A fishing rod stands in its holder on this end fitting, which drops over a 9.5 mm cross pin and keeps the rod from rolling under its reel (1.6 N·m). The handle tube above has a 28 mm bore and is 33 mm across at its end face, the datum; a 4 mm dowel, 8 mm long, goes in from the tube's skin 20 mm above that face, square to the plane of the handle's bend and the reel. Holder bores start at 41 mm. As the rod levers on the holder's mouth, the pin is pushed sideways with about 570 N in use and 1,700 N when the line breaks. Crews want to set the rod down upright or turned a quarter. It gets salt water and hard landings; 300 are made a year.

Two slots crossing at 90 degrees let the rod drop onto the pin at any quarter turn. They are 10 mm wide for the 9.5 mm pin and 15 mm deep, with round bottoms that seat it.

The slots leave four prongs of about 64 mm² each near their roots. The pin pushes on two of them, so 1,700 N gives 13 MPa in shear. 6061-T6 has ample reserve, and it is turned, milled and anodised.

The body is 40 mm long. It widens from 30 mm at the slotted end to 33 mm, flush with the tube, so it finds its way into the holder. The end's edge is rounded to 2 mm, and a shallow groove runs round the body.

A 27.7 mm spigot goes 50 mm into the tube with 0.3 mm of play for epoxy. A 4.1 mm dowel hole in it sets the slots square to the handle and backs the bond against twist.

The model, in OpenSCAD:

```openscad
// Gimbal. The slotted end lies at x = 0.

$fn = 96;

GLUE = 0.3; // play on the diameter of an epoxied seat
DOWEL_L = 8;
DOWEL_HOLE_D = 4.1;
DOWEL_SUNK = 0.2;
DOWEL_AT = 20;
DOWEL_HOLE_L = DOWEL_SUNK + DOWEL_L;
DRILL_POINT = 118;
HANDLE_D = 40;
HANDLE_END_D = 33;
HANDLE_TAPER_L = 177;
HANDLE_BORE = 28; // the spigot goes into it
GIMBAL_L = 40;
GIMBAL_END_D = 30;
GIMBAL_END_FILLET = 2;
GIMBAL_GROOVE_AT = 28;
GIMBAL_GROOVE = 0.6;
GIMBAL_SPIGOT_D = HANDLE_BORE - GLUE;
GIMBAL_SPIGOT_L = 50;
GIMBAL_SLOT_W = 10; // for the 3/8 inch pin of a swivelling rod holder or chair
GIMBAL_SLOT_L = 15;
END_DOWEL = [DOWEL_AT, -(HANDLE_END_D + (HANDLE_D - HANDLE_END_D) * DOWEL_AT / HANDLE_TAPER_L) / 2, 0];

// The drill's shape, from the handle's skin inward.
module dowel_hole() {
    r = DOWEL_HOLE_D / 2;
    point = DOWEL_HOLE_L + r / tan(DRILL_POINT / 2);
    rotate([-90, 0, 0])
        rotate_extrude()
            polygon([[0, -1], [r, -1], [r, DOWEL_HOLE_L], [0, point]]);
}

// Half section as [radius, x], with the slotted end rounded.
module profile() {
    spigot = GIMBAL_SPIGOT_D / 2;
    end = GIMBAL_L + GIMBAL_SPIGOT_L;
    f = GIMBAL_END_FILLET;
    taper = atan2((HANDLE_END_D - GIMBAL_END_D) / 2, GIMBAL_GROOVE_AT - 1);
    fillet_r = GIMBAL_END_D / 2 + f * tan(taper) - f / cos(taper);
    steps = 24;
    polygon([
        [0, 0],
        for (i = [0 : steps])
            let (a = i * (90 + taper - 180) / steps + 180)
                [fillet_r + f * sin(a), f + f * cos(a)],
        [HANDLE_END_D / 2, GIMBAL_GROOVE_AT - 1],
        [HANDLE_END_D / 2, GIMBAL_L - 0.5],
        [HANDLE_END_D / 2 - 0.5, GIMBAL_L],
        [spigot, GIMBAL_L],
        [spigot, end - 1],
        [spigot - 1, end],
        [0, end]
    ]);
}

module groove() {
    rotate([0, 90, 0])
        rotate_extrude()
            translate([HANDLE_END_D / 2 + 1 - GIMBAL_GROOVE, GIMBAL_GROOVE_AT])
                circle(r = 1);
}

module slot() {
    linear_extrude(height = 2 * HANDLE_D, center = true)
        hull()
            for (side = [-1, 1])
                translate([side * (GIMBAL_SLOT_L - GIMBAL_SLOT_W / 2), 0])
                    circle(d = GIMBAL_SLOT_W);
}

module gimbal() {
    difference() {
        rotate([0, 90, 0])
            rotate_extrude()
                profile();
        groove();
        for (angle = [0, 90])
            rotate([angle, 0, 0])
                slot();
        translate(END_DOWEL + [GIMBAL_L, 0, 0])
            dowel_hole();
    }
}

gimbal();
```
